Join a wafer fork to the shaft that turns it over. The shaft's axis is x, and its flange face is x = 0.

The flange is 70 mm across, with a 30 pilot 1.5 high, four M3 threads on a 58 circle at 30° to each side of upright, and vacuum from a 4.2 bore in the middle.

The blade's root is a flat tongue, 51.4 wide, from x = 6.8 to its shoulders at 38.5. Its top lies 2 above the axis. It has a 2.5 mm vacuum port at x = 21, four 3.4 holes on 17 x 38 round that, and two 4 mm dowel places at x = 21, 20 to one side and 17 to the other. A clamp plate presses it up from below.

The fork carries 0.5 kg at x = 263, either way up. Vacuum is -80 kPa and must not leak. The blade must come off on site and go back true. 200 a year.

The face toward the shaft wants turning and the blade's seat wants milling, so the holder is one piece of 6061 made in that order: a 70 mm disc, 5.5 thick, with a block 60 wide and 21.5 high standing on it.

The pilot's recess is 1.8 deep, 0.3 more than the pilot, so the disc's face alone sets the fork square. A step inside holds an O-ring.

A 52 mm pocket from below takes tongue and clamp. Above it remain 9 mm of metal, which hold M3 threads 5.5 deep and the vacuum way. The payload's moment is 4.9 N x 0.263 m = 1.3 N·m. Over a 60 x 9 section that is only 1.6 MPa.

Air passes through a 2.5 mm hole, 5.5 above the axis, and down to the blade's port, where a 1.1 mm recess holds a second O-ring. Two dowel holes at unequal distances let the blade on one way up only.

The model, in OpenSCAD:

```openscad
// Fork holder. The shaft's axis is the x axis, and the flange face lies at x = 63: take 63 off for the brief's x.

$fn = 96;
eps = 0.01;

M3_PITCH = 0.5;  // ISO 261 coarse
M3_CLEAR = 3.4;  // ISO 273 medium
PIN_GRIP = 0.02;
EDGE = 0.5;  // usual chamfer and lead-in
DISC_D = 70;
DISC_X = [63, 68.5];
DISC_PCD = 58;
DISC_PILOT = 30;
DISC_RECESS = 1.8;
HOLDER_END = 100;
HOLDER_W = 60;
HOLDER_Z = [-10.5, 11];
// in the holder's underside, for the blade's tongue and the clamp
ROOT_POCKET_X = 69.5;
ROOT_POCKET_W = 52;
ROOT_POCKET_R = 5;
// vacuum way
PORT_X = 84;
PORT_Z = 5.5;
PORT_D = 2.5;
BLADE_TOP = 2;

DISC_HOLES = [for (a = [60, 120, 240, 300]) DISC_PCD / 2 * [cos(a), sin(a)]];  // y, z
CLAMP_SCREWS = [for (i = [-1, 1], j = [-1, 1]) [PORT_X + i * 17 / 2, j * 38 / 2]];
FORK_DOWELS = [[PORT_X, -20], [PORT_X, 17]];  // the dowels let the blade on one way up only
// diameter and depth, for O-rings 18 x 1.5 and 4.5 x 1.5
SEAL_ROOM = [21, 2.6];
PORT_ROOM = [7.8, 1.1];

// Holes from the flange face along +x, at points (y, z)
module drilled_from_flange(points, d, depth) {
    for (p = points)
        translate([DISC_X[0] - eps, p[0], p[1]])
            rotate([0, 90, 0])
                cylinder(d = d, h = depth + eps);
}

// Holes from the pocket's ceiling along +z, at points (x, y)
module drilled_from_pocket(points, d, depth) {
    for (p = points)
        translate([p[0], p[1], BLADE_TOP - eps])
            cylinder(d = d, h = depth + eps);
}

// A blind M3 thread; the tap drill goes three pitches deeper.
module tapped_m3(points, depth) {
    drilled_from_pocket(points, 3, depth);
    drilled_from_pocket(points, 3 - M3_PITCH, depth + 3 * M3_PITCH);
}

// The flange with its pilot recess and seal room
module disc() {
    r = DISC_D / 2;
    rotate([0, 90, 0])
        rotate_extrude($fn = 240)
            polygon([
                [0, DISC_X[0] + SEAL_ROOM[1]],
                [SEAL_ROOM[0] / 2, DISC_X[0] + SEAL_ROOM[1]],
                [SEAL_ROOM[0] / 2, DISC_X[0] + DISC_RECESS],
                [DISC_PILOT / 2, DISC_X[0] + DISC_RECESS],
                [DISC_PILOT / 2, DISC_X[0]],
                [r - EDGE, DISC_X[0]],
                [r, DISC_X[0] + EDGE],
                [r, DISC_X[1] - EDGE],
                [r - EDGE, DISC_X[1]],
                [0, DISC_X[1]]
            ]);
}

// The block that the blade is clamped in
module block() {
    translate([DISC_X[1] - 1, -HOLDER_W / 2, HOLDER_Z[0]])
        cube([HOLDER_END - DISC_X[1] + 1, HOLDER_W, HOLDER_Z[1] - HOLDER_Z[0]]);
}

// The holder's pocket, round at its inner corners and open at the end
module root_outline() {
    hull() {
        for (s = [-1, 1])
            translate([ROOT_POCKET_X + ROOT_POCKET_R, s * (ROOT_POCKET_W / 2 - ROOT_POCKET_R)])
                circle(r = ROOT_POCKET_R);
        translate([HOLDER_END - 1, -ROOT_POCKET_W / 2])
            square([1 + eps, ROOT_POCKET_W]);
    }
}

difference() {
    union() {
        disc();
        block();
    }
    translate([0, 0, HOLDER_Z[0] - eps])
        linear_extrude(BLADE_TOP - HOLDER_Z[0] + eps)
            root_outline();
    drilled_from_flange(DISC_HOLES, M3_CLEAR, DISC_X[1] - DISC_X[0] + eps);
    drilled_from_flange([[0, PORT_Z]], PORT_D, PORT_X - DISC_X[0] + 7);
    drilled_from_pocket([[PORT_X, 0]], PORT_D, PORT_Z - BLADE_TOP);
    drilled_from_pocket([[PORT_X, 0]], PORT_ROOM[0], PORT_ROOM[1]);
    tapped_m3(CLAMP_SCREWS, 5.5);
    drilled_from_pocket(FORK_DOWELS, 4 - PIN_GRIP, 6);
}
```
